Each side of a walking toy has a crank that carries a hind leg round a circle of 3 mm radius. The same piece must serve left and right: 200,000 a year.

Depths are from the toy's middle plane:
- A hexagon steel shaft, 3 mm across flats, ends at 10.5. It drives with at most 60 mN m.
- The gearbox bearing is a 7.2 mm bore from 6.6 to 9.2. A clutch inside ends at 6.1.
- The leg's bore is 5.2 mm, opening slightly toward its mouth at 11.3, where a chamfer widens it to 6 mm. A screw head fills it from 21.6 on.
- The leg presses with 55 N at depth 14.
- On one side the leg is lowered over the crank unseen and may be 1.5 mm off.

It slides in two bores, so acetal is the choice: low friction against ABS and, with grease, against itself, and mouldable in one piece with hub, web and pin.

The hub is 6.95 mm across, for about 0.2 mm of play. Its hexagon socket is 0.05 mm tight to take up play; the flats do the driving. The socket is blind, with 0.6 mm of floor left, so the shaft stops there and sets the depth.

The pin is 5 mm across, and 55 N acting 2.9 mm from its root gives about 12 MPa. Seen from the end, pin and hub overlap by 3 mm, so the 1.7 mm web between them isn't bent on its own. The pin stops at 21.2, short of the screw head, and its last 2.5 mm narrow to 2.8 mm. That nose finds the hidden bore: in the 6 mm mouth it may be (6 - 2.8) / 2 = 1.6 mm off, and 1.5 is needed. A 1.6 mm core thins the outer end of the pin.

The part in build123d (millimetres):

```python
"""Crank. Z is the depth from the middle, and the pin lies on +X. The shaft stops on the socket's floor; the pin's pointed nose finds the leg's bore from 1.5 off."""

import math
from build123d import *

WALL = 1.6
RIB_DRAFT = 0.6
FIT, RUN, PRESS = 0.1, 0.2, 0.05  # play of a seat, play of a pivot, grip of a press fit
LEAD = 0.4
CUT = Mode.SUBTRACT
SHAFT_AF, SHAFT_L = 3, 21
THROW = 3
HUB_D = 7
HUB_END = 6.3
DISC = (9.4, 11.1)
SLIDER_W = (13, 15.1)
PIN_END = 21.2
CRANK_PIN_D = 5.2
CRANK_NOSE = (2.8, 2.5)
CRANK_CORE_D = 1.6


def polar(at, length, angle):
    return at[0] + length * math.cos(math.radians(angle)), at[1] + length * math.sin(math.radians(angle))


def slope(angle):
    return math.tan(math.radians(angle))


def post(plane, at, d, start, end, draft=RIB_DRAFT):
    """A round post along the plane's normal, d across at its start; it widens toward its end by the draft."""
    base = Plane(plane.from_local_coords((*at, start)), x_dir=plane.y_dir + plane.x_dir * 0.3, z_dir=plane.z_dir * math.copysign(1, end - start))
    return Solid.make_cone(d / 2, d / 2 + abs(end - start) * slope(draft), abs(end - start), base) if draft else Solid.make_cylinder(d / 2, abs(end - start), base)


def prism(plane, points, start, end, by=0.0, draft=0.0, along=None):
    """A polygon drawn along the plane's normal, grown by so much at its start; it widens toward its end by the draft."""
    corners = [Vector(*p[:2]) for p in points]
    way = math.copysign(1, sum(a.cross(b).Z for a, b in zip(corners, corners[1:] + corners[:1])))
    outs = [(b - a).cross(Vector(0, 0, way)).normalized() for a, b in zip(corners, corners[1:] + corners[:1])]
    ring = lambda at, grown: [plane.from_local_coords(p + (a + b) * (grown / (1 + a.dot(b)))) + (along or plane.z_dir) * at for p, a, b in zip(corners, outs[-1:] + outs, outs)]
    low, high = ring(start, by), ring(end, by + abs(end - start) * slope(draft))
    sides = [[low[k - 1], low[k], high[k], high[k - 1]] for k in range(len(low))]
    return Solid(Shell([Face(Wire.make_polygon(f)) for f in (low, high, *sides)])).fix()


def turned(profile):
    """A profile of (radius, height), turned about Z."""
    return Solid.revolve(Face(Wire.make_polygon([(r, 0, z) for r, z in profile])), 360, Axis.Z)


def spindle(plane, at, rows):
    """A round body along the plane's normal, through rows of (diameter, depth)."""
    base = Plane(plane.from_local_coords((*at, 0)), x_dir=plane.y_dir + plane.x_dir * 0.3, z_dir=plane.z_dir)
    return base.location * turned([(0, rows[0][1]), *[(d / 2, depth) for d, depth in rows], (0, rows[-1][1])])


def peg(plane, at, d, root, tip, draft=RIB_DRAFT, lead=LEAD):
    """A pin, d across behind the chamfer of its tip."""
    return spindle(plane, at, [(d + 2 * abs(tip - root) * slope(draft), root), (d, tip - math.copysign(lead, tip - root)), (d - 2 * lead, tip)])


def hexagon(af, start, end, draft=0.0, plane=Plane.XY):
    return prism(plane, [polar((0, 0), af / math.sqrt(3), 30 + k * 60) for k in range(6)], start, end, draft=draft)


def hexagon_lead(af, mouth, way):
    """The cone that leads into a hexagon socket."""
    return spindle(Plane.XY, (0, 0), [(af * 1.2 + 2 * FIT, mouth - way * FIT), (af - 2 * FIT, mouth + way * 2 * LEAD)])


pin, (nose_d, nose_l) = CRANK_PIN_D - RUN, CRANK_NOSE
with BuildPart() as crank:
    with BuildSketch(Plane.XY.offset(DISC[0])):
        with Locations((THROW / 2, 0)):
            SlotCenterToCenter(THROW, HUB_D + WALL)
    extrude(amount=DISC[1] - DISC[0])
    add(peg(Plane.XY, (0, 0), HUB_D - FIT / 2, DISC[0], HUB_END, lead=LEAD - FIT))
    add(spindle(Plane.XY, (THROW, 0), [(pin + 2 * (PIN_END - nose_l - DISC[1]) * slope(RIB_DRAFT), DISC[1]), (pin, PIN_END - nose_l), (nose_d, PIN_END)]))
    add([hexagon(SHAFT_AF - PRESS, 0, SHAFT_L / 2), hexagon_lead(SHAFT_AF - PRESS, HUB_END, 1), post(Plane.XY, (THROW, 0), CRANK_CORE_D, SLIDER_W[1], PIN_END + 1)], mode=CUT)

result = crank.part
```
